This arm joins a carriage inside a housing to a bridge leg outside it, on the machine's right. Measure x outward from the rail's axis, y rearward from the carriage's middle, z up from the carriage's seat.

- Seat: 50 x 160 mm, bearing on 14 mm strips at its ends; M5 threads at x −17, 0, 17, y ±73.
- Housing wall at x 45.5 to 47, with a slot from z −4 to 11. A 1 mm cover lies under the arm there. Keep 3 mm clear above and below.
- A brush hangs across the slot and must ride over the arm.
- Leg: x 51 to 94, y −34 to 86, seated at z 8; M6 threads at x 60.5 and 81, y −21 and 73. Its pocket for the arm is open toward the housing, and reaches to x 87.5 and from y −28.5 to 80.5, with corners of radius 5.5.
- Five lines of up to 5 mm pass from the carriage, at y 38 to 61, up into the leg.
- Load: up to 260 N of weight; 560 N along y, 320 above the seat, if the bridge runs into its end stops.
- 25 a year.

The slot decides this part. From 15 mm, two gaps of 3 mm and the 1 mm cover leave 8 mm for the tongue. Steel is three times as stiff as aluminium at that thickness, so I mill it from quenched and tempered 42CrMo4 and nickel plate it.

Inside the housing the arm is 16 mm thick, with six sunk M5 screws over the seat's end strips. From x 34 outward it thins to the 8 mm tongue, 108 mm wide.

The lines lie in a duct 31 mm wide and 5.5 mm deep, cut from below, which leaves a 2.5 mm roof under the brush. Inside the leg the roof opens, so the lines can turn upward.

The stop twists the tongue with 560 x 0.32 = 180 N m. Counting only the 71 mm of full thickness, 3 x 180,000 / (71 x 8²) = 120 MPa of shear, well within this steel.

Ramps along both upper edges lift the bristles as the tongue travels.

CAD program (FreeCAD, mm):

```python
"""Right bridge arm. Reaches from the carriage through the housing's slot into the leg. x and y are the brief's; the seat, the brief's z 0, lies at z 54 here"""

import FreeCAD as App
import Part
from FreeCAD import Vector

BOTH = (-1, 1)
CLEARANCE = {2: 2.4, 3: 3.4, 4: 4.5, 5: 5.5, 6: 6.6, 8: 9}
COUNTERBORE = {3: 6, 4: 7.5, 5: 9.5, 6: 11, 8: 14.5}
FLEX_W = 50
FLEX_L = 160
FLEX_Z = (42, 54)
FLEX_STRIP = 14
ARM_BOLTS = [(x, j * (FLEX_L - FLEX_STRIP) / 2) for x in (-17, 0, 17) for j in BOTH]
ARM_T, ARM_X, TONGUE_T, TONGUE_X, TONGUE_W, TONGUE_RAMP = 16, 34, 8, 87, 108, (43, 3)
ARM_DUCT = (34, 65)
DUCT_H = 5.5
LEG_X = (51, 94)
LEG_Y = 26
LEG_BOLT_X = (60.5, 81)
LEG_BOLT_Y = 47
SHOE_BOLTS = [(x, LEG_Y + j * LEG_BOLT_Y) for x in LEG_BOLT_X for j in BOTH]


def at_z(z, spots):
    return [Vector(x, y, z) for x, y in spots]


def about(width, middle=0):
    return middle - width / 2, middle + width / 2


def span(u, v, z, height):
    """A block between two pairs of bounds, upward from z."""
    return Part.makeBox(u[1] - u[0], v[1] - v[0], height, Vector(u[0], v[0], z))


def outline(corners, z):
    """A face at height z with square corners; the third number rounds each corner."""
    points = at_z(z, [c[:2] for c in corners])
    arcs = []
    for k, corner in enumerate(points):
        r = corners[k][2]
        back = (points[k - 1] - corner).normalize()
        ahead = (points[(k + 1) % len(points)] - corner).normalize()
        inward = back + ahead
        middle = corner + inward * r - inward.normalize() * r
        arcs.append((corner + back * r, middle, corner + ahead * r))
    edges = []
    for k, arc in enumerate(arcs):
        edges.append(Part.LineSegment(arcs[k - 1][2], arc[0]).toShape())
        edges.append(Part.Arc(*arc).toShape())
    return Part.Face(Part.Wire(edges))


def cleared(spots, m, depth, sunk=0):
    """Cutters for screw holes, downward from each spot."""
    cutters = []
    for spot in spots:
        hole = Part.makeCylinder(CLEARANCE[m] / 2, depth, spot - Vector(0, 0, depth))
        if sunk:
            hole = hole.fuse(Part.makeCylinder(COUNTERBORE[m] / 2, sunk, spot - Vector(0, 0, sunk)))
        cutters.append(hole)
    return cutters


def tongue_ramps():
    """Where the chamfer mill's tip starts beside each edge of the tongue; it leaves outward."""
    return [(TONGUE_RAMP[0], LEG_Y + j * (TONGUE_W / 2 + 1), FLEX_Z[1] + TONGUE_T - TONGUE_RAMP[1] - 1) for j in BOTH]


x0, y, z, (near, far), cut = -FLEX_W / 2, FLEX_L / 2, FLEX_Z[1], about(TONGUE_W, LEG_Y), TONGUE_RAMP[1] + 1

profile = outline([(x0, -y, 2), (26, -y, 4), (26, near, 6.5), (TONGUE_X, near, 6), (TONGUE_X, far, 6), (x0, far, 2)], z)
arm = profile.extrude(Vector(0, 0, ARM_T))
arm = arm.cut(span((ARM_X, TONGUE_X), about(FLEX_L), z + TONGUE_T, ARM_T))

for u, v, w in tongue_ramps():  # ramps lift the bristles of the slot's brush
    tip = Vector(u, v, w)
    groove = Part.Face(Part.makePolygon([tip, Vector(u, v + cut, w + cut), Vector(u, v - cut, w + cut), tip]))
    arm = arm.cut(groove.extrude(Vector(TONGUE_X - u, 0, 0)))
    arm = arm.cut(Part.makeCone(0, cut, cut, tip))

# cable duct, roofed as far as the inside of the leg
arm = arm.cut(span((x0, TONGUE_X), ARM_DUCT, z, DUCT_H))
left, right = LEG_X[0] + 4, TONGUE_X + 10
low, high = ARM_DUCT
opening = outline([(left, low, 6.5), (right, low, 6.5), (right, high, 6.5), (left, high, 6.5)], z)
arm = arm.cut(opening.extrude(Vector(0, 0, TONGUE_T)))

for hole in cleared(at_z(z + ARM_T, ARM_BOLTS), 5, ARM_T, 6):
    arm = arm.cut(hole)
for hole in cleared(at_z(z + TONGUE_T, SHOE_BOLTS), 6, TONGUE_T):
    arm = arm.cut(hole)

result = arm.removeSplitter()
Part.show(result)
```
